- Job: one of two arms that carry a patrol robot's computer box in front of its frame's tower.
- The arm's rear end is fixed to the front face of a level 30 mm square steel tube of the welded frame. All distances count from that face.
- The box rests on top, 15 mm above the tube's centre. Its M5 screws come down into the arm 30 and 210 mm ahead of the face.
- A lid must slide past 33 mm below the tube's centre.
- Load: half of a 4 kg box, centred 140 mm ahead of the face, with 3 g shocks in a van.
- Rain can reach it.
- 400 a year.

The load is small: 4 kg × 9.81 × 3 / 2 = 59 N at 140 mm, or 8.3 N m at the root. A 30 × 30 × 1.5 tube in S235 sees less than 6 MPa from that. A lighter section would do, but this one matches the tube that it is welded to: its top is flush at the right height for the box, and the weld runs round equal sections. The underside stays 18 mm above the lid.

I saw it 225 mm long, which leaves 15 mm beyond the front screw. A 1.5 mm wall is too thin for an M5 thread, so the top wall gets two 7 mm holes for rivet nuts. The bottom wall has the same 4 mm vent as the closed frame tubes; here, with the front end open, it serves as a drain. Powder coating with the frame keeps the rain off the outside. Inside, the powder reaches only a few centimetres past the open end, so the bore is sprayed with cavity wax after coating, and the drain is left clear.

The model, in build123d:

```python
"""Outrigger. x points to the rear, z up; the origin is the middle of the arm, so the frame tube's face lies at x = 112.5.
POST_X and BOX_SCREW_X count from the robot's drive axle; the face lies at -75 there."""

from build123d import *

TUBE = 30
TUBE_WALL = 1.5
RIVET_NUT = 7
POST_X = (-60, 40)
OUTRIGGER_LENGTH = 225
BOX_SCREW_X = (-285, -105)
UP = (0, 0, 1)
DOWN = (0, 0, -1)


def rod(at, along, d, length):
    """A cylinder that starts at a point."""
    return Solid.make_cylinder(d / 2, length, Plane(at, z_dir=along))


def drilled(spots, along, d, depth):
    """Holes from each spot on."""
    return [rod(spot, along, d, depth) for spot in spots]


TUBE_CORNER, VENT = 3, (0, 0, -TUBE / 2)
OUTRIGGER_X = POST_X[0] - TUBE / 2 - OUTRIGGER_LENGTH / 2
OUTRIGGER_HOLES = [(x - OUTRIGGER_X, 0, TUBE / 2) for x in BOX_SCREW_X]


def box_section(size, wall, corner):
    with BuildSketch(mode=Mode.PRIVATE) as s:
        RectangleRounded(size, size, corner)
        RectangleRounded(size - 2 * wall, size - 2 * wall, corner - wall, mode=Mode.SUBTRACT)
    return s.sketch


def frame_tube(length, *holes, wall=TUBE_WALL):
    with BuildPart() as p:
        extrude(Plane.YZ * box_section(TUBE, wall, TUBE_CORNER), length / 2, both=True)
        add([rod(VENT, UP, 4, 5), *holes], mode=Mode.SUBTRACT)
    return p.part


result = frame_tube(OUTRIGGER_LENGTH, *drilled(OUTRIGGER_HOLES, DOWN, RIVET_NUT, 5))
```
